We need 100 panels a year to close the back of a laser's power cabinet in a dusty shop; measured from the floor at mid-width, with x to the right seen from the front, the opening spans x ±278.1 and heights 100 to 798.1, and welded posts offer M4 threads at x ±262.2, heights 170, 450 and 730. The panel carries two 120 mm fans of 160 g (M4 on a 105 mm square) at x ±110, height 660, and passes warm air from two 116 mm outlets at x ±100, height 256, without letting a finger in. It also takes a main switch with an 8 mm shaft and M4 screws on a 48 mm square at (180, 555), an M32 mains gland at (180, 480), an M14 gas union at (-20, 435), an M12 socket at (-60, 540) and an M5 earth point at (40, 560).

Nearly everything here is an opening in a flat face, so I laser-cut the panel from 1.9 mm DC01 sheet and need no bends. It measures 554.2 x 697.1 mm, which leaves 1 mm to the cabinet at each side and at the top.

The posts are welded and will not stand exactly true, so the six fixing holes are 5 mm for M4 screws.

I cut the air grilles straight into the sheet instead of buying four guards. Each has 11 slots, 6 mm high and 4 mm apart, whose lengths follow a 114 mm circle. A finger does not pass 6 mm, and about 60% of the circle stays open.

The gland, union and socket holes are 0.3 mm over their threads. The switch gets a 12 mm hole for its 8 mm shaft. The earth point is a 6.4 mm hole for a pressed-in M5 nut, so the tag's screw can be tightened from one side.

The part in CadQuery (millimetres):

```python
"""Rear wall."""

import math
import cadquery as cq


def pair(half, middle=0):
    return [middle - half, middle + half]


def row(count, pitch, middle=0):
    return [middle + pitch * (k - (count - 1) / 2) for k in range(count)]


def grid(xs, zs):
    return [(x, z) for x in xs for z in zs]


CLEAR = {3: 3.4, 4: 4.5, 5: 5.5, 6: 6.6, 8: 9, 10: 11}
CLINCH_HOLE = {3: 4.2, 4: 5.4, 5: 6.4}
CAB_W = 560
CAB_TOP = 800
CAB_BOTTOM = 100
SKIN = 1.9
INNER_W = CAB_W - 2 * SKIN
TUBE = 31.75
POST_X = (INNER_W - TUBE) / 2
REAR_SCREW_ZS = [170, 450, 730]  # rear wall and all on it
FAN = 120
FAN_PITCH = 105
FAN_XS = pair(110)
FAN_Z = 660
EXHAUST_XS = pair(100)
EXHAUST_Z = 256
MAIN_SWITCH = (180, 555)
MAIN_SWITCH_SCREWS = grid(pair(24, MAIN_SWITCH[0]), pair(24, MAIN_SWITCH[1]))
MAINS_PORT, GAS_PORT, INTERLOCK_PORT = (180, 480), (-20, 435), (-60, 540)
REAR_EARTH = (40, 560)

FAN_SCREWS = [p for x in FAN_XS for p in grid(pair(FAN_PITCH / 2, x), pair(FAN_PITCH / 2, FAN_Z))]

wall = (
    cq.Workplane("XZ")
    .moveTo(0, CAB_BOTTOM)
    .rect(INNER_W - 2, CAB_TOP - SKIN - 1 - CAB_BOTTOM, centered=(True, False))
    .extrude(SKIN)
    .pushPoints(grid(pair(POST_X), REAR_SCREW_ZS))
    .circle((CLEAR[4] + 0.5) / 2)
    .cutBlind(SKIN)
    .pushPoints(FAN_SCREWS + MAIN_SWITCH_SCREWS)
    .circle(CLEAR[4] / 2)
    .cutBlind(SKIN)
    .pushPoints([MAIN_SWITCH])
    .circle(12 / 2)
    .cutBlind(SKIN)
    .pushPoints([REAR_EARTH])
    .circle(CLINCH_HOLE[5] / 2)
    .cutBlind(SKIN)
)

fans = grid(FAN_XS, [FAN_Z]) + grid(EXHAUST_XS, [EXHAUST_Z])
for y in row(11, 10):  # finger-proof grille
    wall = (
        wall.pushPoints([(x, z + y) for x, z in fans])
        .rect(2 * math.sqrt((FAN / 2 - 3) ** 2 - y**2), 6)
        .cutBlind(SKIN)
    )

for port, d in ((MAINS_PORT, 32), (GAS_PORT, 14), (INTERLOCK_PORT, 12)):
    wall = wall.pushPoints([port]).circle((d + 0.3) / 2).cutBlind(SKIN)

result = wall
```
